The electronics of a survey boat need one carrier that can be wired on the bench and lifted in whole. Thirty a year.

From its middle, x to port and y aft, it stands on four M4 rubber mounts, 15 mm across, at (±168, ±120). The clear room is 370 x 310 mm.

M3 screws sit 7 mm in from the case edges. Four each:
- computer (−35, 80), 120 x 100
- sounder (68, 80), 70 x 100
- satellite receiver (−122, −78), 66 x 90

Two each, at the (−,−) and (+,+) corners:
- LAN radio (−130, 78), 50 x 90
- modem (133, 68), 48 x 70
- autopilot (−55, −72), 50 x 80
- control receiver (140, −60), 58 x 36

A 124 x 96 power board at (42, −80) needs six M3 standoffs, at x 0 and ±57.5, y ±43.5 from its centre. Leads up to 5 mm thick come from below. The load is about 1.2 kg, at 1 g any way. The air is dry.

A flat sheet suits seven cases and a board, and the laser places every hole in one setting. I use 1.5 mm 5052-H32, 360 x 290 mm, which fits the room with 5 mm a side across and 10 mm fore and aft.

A bare sheet that size would drum on its rubber mounts, so both 360 mm edges are folded down into lips 14 mm high. They stiffen it between the mounts and leave the top free for the units.

The cases stand in two rows with about 62 mm between them. A 270 x 34 mm round-ended window there lets the leads from below come up close to the cases' sockets. As cut, its bare edge would chafe them, so a rubber edge trim for 1.5 mm sheet, 580 mm of it, is pushed on all round before the tray is wired. It laps 4 mm onto the sheet, which leaves 9 mm to the nearest case, and its 1.2 mm thickness still leaves the 5 mm leads a gap over 31 mm wide.

Unit holes are 3.4 mm, for screws from underneath. The board's holes are 4.2 mm, for self-clinching standoffs, so its screws need no nuts. The mounts get 4.5 mm holes.

The model, in OpenSCAD:

```openscad
// Equipment tray.

$fn = 96;
eps = 0.01;

MOUNT_X = 168;
MOUNT_Y = 120;
TRAY_W = 360;
TRAY_L = 290;
TRAY_T = 1.5;
TRAY_LIP = 14;
TRAY_WINDOW = [270, 34];
UNITS = [  // middle, case, screws
    [[-130, 78], [50, 90], 2],    // Wireless LAN radio
    [[-35, 80], [120, 100], 4],   // Survey computer
    [[68, 80], [70, 100], 4],     // Sounder unit
    [[133, 68], [48, 70], 2],     // Mobile modem
    [[-122, -78], [66, 90], 4],   // Satellite receiver
    [[-55, -72], [50, 80], 2],    // Autopilot
    [[140, -60], [58, 36], 2],    // Control receiver
];
BOARD_AT = [42, -80];
BOARD = [124, 96];
BOARD_EDGE = 4.5;
CLEAR_3 = 3.4;
CLEAR_4 = 4.5;
STANDOFF_D = 4.2;

function corners(x, y) = [[-x, -y], [x, y], [x, -y], [-x, y]];

// A rectangle with rounded corners, centred on x, its underside on y = 0.
module rounded_rectangle(width, height, r) {
    translate([-width / 2 + r, r])
        offset(r = r)
            square([width - 2 * r, height - 2 * r]);
}

// The section of a sheet bent to a U with an inside radius of t, its underside on y = 0.
module channel(width, height, t) {
    intersection() {
        difference() {
            rounded_rectangle(width, 2 * height, 2 * t);
            translate([0, t])
                rounded_rectangle(width - 2 * t, 2 * height, t);
        }
        translate([-width / 2, 0])
            square([width, height]);
    }
}

module slot(length, width) {
    hull()
        for (x = [-1, 1])
            translate([x * (length - width) / 2, 0])
                circle(d = width);
}

module holes(points, d) {
    for (p = points)
        translate(p)
            circle(d = d);
}

TRAY_MOUNTS = corners(MOUNT_X, MOUNT_Y);

function unit_screws(unit) =
    let (c = corners(unit[1][0] / 2 - 7, unit[1][1] / 2 - 7))
    [for (i = [0 : unit[2] - 1]) unit[0] + c[i]];

UNIT_SCREWS = [for (unit = UNITS) each unit_screws(unit)];
BOARD_HOLES = [
    for (i = [-1, 0, 1], j = [-1, 1])
        [i * (BOARD[0] / 2 - BOARD_EDGE), j * (BOARD[1] / 2 - BOARD_EDGE)]
];
STANDOFFS = [for (p = BOARD_HOLES) BOARD_AT + p];

module tray() {
    difference() {
        rotate([90, 0, 90])
            linear_extrude(height = TRAY_W, center = true)
                translate([0, TRAY_T])
                    rotate(180)
                        channel(TRAY_L, TRAY_LIP, TRAY_T);
        translate([0, 0, -eps])
            linear_extrude(height = TRAY_T + 2 * eps) {
                slot(TRAY_WINDOW[0], TRAY_WINDOW[1]);  // a bought rubber trim goes round its edge
                holes(UNIT_SCREWS, CLEAR_3);
                holes(STANDOFFS, STANDOFF_D);
                holes(TRAY_MOUNTS, CLEAR_4);
            }
    }
}

tray();
```
